This shaft lifts and turns the electrode arm of a sample changer. Heights are above the bench, at mid position; from there it travels 15 down and 110 up, with 2 of overrun each way. It carries the arm, bore 12.01, from 371 to 387, with an M4 set screw at 379 and an M3 cable mount on top. Two bearings of 12 bore sit on it, their outer faces at 189.9 and 220.1, and move with it. Fixed round it are a sleeve, bore 12.03, from 150 to 166; a key in that sleeve, 4 wide, from 148 to 162, reaching in to 3.8 from the axis; and a bush, bore 12.04, from 334 to 343, with a wiper above. The case's floor is at 13.5. Splashes of acid and rinse water. A shove gives 12.4 N m in bending or twist. 200 a year.

The length comes from the travel. Raised fully, the lower end must still fill the sleeve's bore, so it can't start above 38; lowered, it must clear the floor. I start it at 37, which makes the shaft 350 long.

Stainless 303 turns well and stands splashes once passivated. After turning and milling it is ground to 11.99, for the bush and the wiper's lip.

The keyway is 4.03 wide and 2.5 deep and runs from the lower end up to 183. At the bottom of the travel that still clears the key, and at the top it stays below the bush, so the wiper only meets plain round shaft.

Circlips in 11.5 mm grooves hold the bearings. The upper groove comes just under the bush at full lift, where 12.4 N m makes about 80 MPa, a third of yield. A 0.5 mm flat takes the arm's set screw, and the top has an M3 thread.

CAD program (CadQuery, mm):

```python
"""Arm shaft. Heights are those above the bench, at mid position."""

import cadquery as cq

PITCH = {2: 0.4, 2.5: 0.45, 3: 0.5, 4: 0.7, 6: 1, 8: 1.25, 12: 1.5}  # coarse threads, but a fine one for M12
LEAD_IN = 0.4
FLAT = 0.5
FLAT_W = 6
CIRCLIP = {12: (1, 11.5, 1.1, 1.8, 3.3, 1.7), 20: (1.2, 19, 1.3, 2.6, 4, 2)}  # DIN 471: thickness, groove, slot, back, lug, hole
SHAFT_D = 12
ARM_Z = 371
ARM_H = 16
SHAFT_FIT, SHAFT_THREAD, SHAFT_END_Z, KEYWAY_W, KEYWAY_DEEP, KEYWAY_TOP_Z = SHAFT_D - 0.01, 6, 37, 4.03, 2.5, 183
BEARING_FLANGE_T = 1.1
CARRIAGE_Z = 191
CARRIAGE_H = 28
SHAFT_BEARING_Z = (CARRIAGE_Z - BEARING_FLANGE_T, CARRIAGE_Z + CARRIAGE_H + BEARING_FLANGE_T)  # their outer faces


def tapped(work, d, depth):
    """A blind thread, drilled three pitches deeper."""
    return work.cboreHole(d - PITCH[d], d, depth, depth + 3 * PITCH[d])


top, c = ARM_Z + ARM_H, LEAD_IN
_, groove, slot, *_ = CIRCLIP[SHAFT_D]
shaft = (
    cq.Workplane("XY", origin=(0, 0, SHAFT_END_Z))
    .circle(SHAFT_FIT / 2)
    .extrude(top - SHAFT_END_Z)
    .edges("%CIRCLE")
    .chamfer(2 * c)
)
for z in (SHAFT_BEARING_Z[0] - slot, SHAFT_BEARING_Z[1]):  # circlip grooves
    shaft = shaft.cut(
        cq.Workplane("XY", origin=(0, 0, z)).circle(SHAFT_D / 2).circle(groove / 2).extrude(slot)
    )
keyway = (
    cq.Workplane("XZ", origin=(0, SHAFT_D / 2 - KEYWAY_DEEP, SHAFT_END_Z))
    .slot2D(2 * (KEYWAY_TOP_Z - SHAFT_END_Z), KEYWAY_W, 90)
    .extrude(-KEYWAY_DEEP)
)
shaft = shaft.cut(keyway)
flat = (  # flat for the arm's set screw
    cq.Workplane("XY", origin=(0, SHAFT_D / 2 - FLAT, ARM_Z + ARM_H / 2))
    .box(SHAFT_D, 2, FLAT_W, centered=(True, False, True))
)
shaft = shaft.cut(flat)
shaft = tapped(shaft.faces(">Z").workplane(origin=(0, 0, top)), 3, SHAFT_THREAD)

result = shaft
```
